Eight equal members tie the two side beams of a router bed together and carry its table frame.

- Each fits between two upright steel bars whose inner faces are 2,100 mm apart, and stays joined to them.
- It rests on the beams' top flanges. The walls that carry these are 1,960 mm apart.
- The table frame stands on it, 120 mm above the flanges.
- A 600 kg stack of sheets spreads evenly over the eight, about 740 N each. The sag in the middle should stay below 0.15 mm.
- The finished frame is stress-relieved in a furnace.
- 240 are needed a year.

Stiffness governs here, not strength. The frame's height fixes the depth at 120 mm, so the section can only vary in width and wall. A closed tube also resists the twist that an open channel would allow.

A standard 120 x 80 x 5 tube has a second moment of about 3.53 million mm⁴. With 740 N spread over 1,960 mm it sags 5 x 740 x 1960³ / (384 x 210,000 x 3.53 million) = 0.10 mm. This counts the ends as free to tilt, so the welded member does better.

S235 tube welds to the bars without preparation and goes through stress relief with the rest. The bars cover its open ends, so these are welded in short runs with gaps between them, never all round. In a sealed tube the air would reach about 2 bar of overpressure at 600 °C, and the tube could bulge or burst in the furnace. The member is a plain length, sawn square to 2,100 mm. It has no holes and no handedness, so any piece fits any of the eight places.

The part in build123d (millimetres):

```python
"""Cross member."""

from build123d import *

WEB_X = 980
TOP_FLANGE_W = 200
RAIL_X = WEB_X + TOP_FLANGE_W / 2
RAIL_BAR_H = 120
RAIL_BAR_T = 30
CROSS_W = 80
CROSS_L = 2 * (RAIL_X - RAIL_BAR_T)


def prism(sketch, z0, z1, plane=Plane.XY, mode=Mode.ADD):
    extrude(plane.offset(z0) * sketch, z1 - z0, dir=plane.z_dir, mode=mode)


def oblong(w, h, r, centres=((0, 0),)):
    with BuildSketch(mode=Mode.PRIVATE) as sketch:
        with Locations(*centres):
            RectangleRounded(w, h, r)
    return sketch.sketch


def hollow_section(w, h, wall, length, plane, r=None):
    """Cold-formed tube, centred on the plane."""
    r = r or 2 * wall
    prism(oblong(w, h, r) - oblong(w - 2 * wall, h - 2 * wall, r - wall), -length / 2, length / 2, plane)


with BuildPart() as member:
    hollow_section(CROSS_W, RAIL_BAR_H, 5, CROSS_L, Plane.YZ)

result = member.part
```
